- Closes a servo's opening in the underside of a wing or tail panel and holds the servo. Two of the four in each aircraft sit turned half round, so the same piece must fit both ways.
- Datum: x along the hinge from the pushrod's plane, y aft from the servo's middle, z up from its middle.
- The panel has a recess 50.6 x 39.6 mm, from x -42.3 to 8.3, with its seat at z -6 and the outer skin at about z -7.5 in a wing; a tail panel's skin bulges to about z -8.4. M2 threads at x -38.5 and 4.5, y ±14. The opening inside it runs from x -34.5 to -1, y ±17.2.
- Servo body: x -33 to -10.5, y ±11.5, z ±6. Its lugs' rear faces lie at x -17, with holes at y ±14, z 0.
- Servo arm: 2 mm thick, x -5.3 to -3.3, 16 mm long, pointing down. It swings ±35 degrees about y 5.5 or -5.5.
- Stall torque 0.41 N m, 26 N at the arm's end.
- 100 a year.

I let the cover carry the servo, so that servo, arm and pushrod are put together on the bench and go into the panel as one unit. A servo screwed inside the panel would have to be reached through its own opening.

The plate is 50 x 39 mm and 1.5 mm thick, flush with the wing's skin and sunk up to 0.9 mm into the tail's, with four holes for M2 screws. Two posts, 5 x 7 mm, stand on it behind the servo's lugs, 0.25 mm from the body. Each has a 1.7 mm pilot hole for a tapping screw. At stall each post takes 13 N along the pushrod and, as the rod runs 17 mm beside the lugs, about 16 N square to it. Both act 6 mm above its root: about 5 MPa in bending. The servo's torque also pulls one post up and presses the other down with 15 N, 3.5 mm off the post's middle: about 7 MPa in all.

The arm passes a slot 3.6 mm wide and 32 mm long. It is centred, although the servo's shaft is not, so the cover also fits when turned half round. PA12 powder printing makes plate and posts in one piece, lying on its outer face.

CAD program (CadQuery, mm):

```python
"""Servo cover."""

import cadquery as cq

SIDES = (1, -1)  # both ways along y
M2_CLEAR = 2.4
SERVO_T = 12
SERVO_LUG = -17
SERVO_HOLES = 28
ARM_X = -5.3
ARM_T = 2
COVER_X0, COVER_X1, COVER_L, COVER_T = -42, 8, 39, 1.5
COVER_SCREWS = [(x, way * 14) for x in (-38.5, 4.5) for way in SIDES]


def make_servo_cover():
    """Carries the servo on two posts. Origin in the pushrod's plane, level with the servo's middle; turned half round, it fits the other side."""
    inside = -SERVO_T / 2
    arm_slot = (
        cq.Workplane("XY", origin=(ARM_X + ARM_T / 2, 0, inside))
        .rect(ARM_T + 1.6, 32)
        .extrude(-COVER_T)
        .edges("|Z")
        .fillet(1)
    )
    plate = (
        cq.Workplane("XY", origin=((COVER_X0 + COVER_X1) / 2, 0, inside))
        .rect(COVER_X1 - COVER_X0, COVER_L)
        .extrude(-COVER_T)
        .edges("|Z")
        .fillet(3)
        .faces(">Z")
        .workplane(origin=(0, 0, inside))
        .pushPoints(COVER_SCREWS)
        .hole(M2_CLEAR)
        .cut(arm_slot)
    )
    posts = (
        cq.Workplane("YZ", origin=(SERVO_LUG, 0, 0))
        .pushPoints([(way * (SERVO_HOLES + 0.5) / 2, inside + 9.5 / 2) for way in SIDES])
        .rect(5, 9.5)
        .pushPoints([(way * SERVO_HOLES / 2, 0) for way in SIDES])
        .circle(0.85)  # pilot for a 2.2 tapping screw
        .extrude(-7)
    )
    return plate.union(posts)


result = make_servo_cover()
```
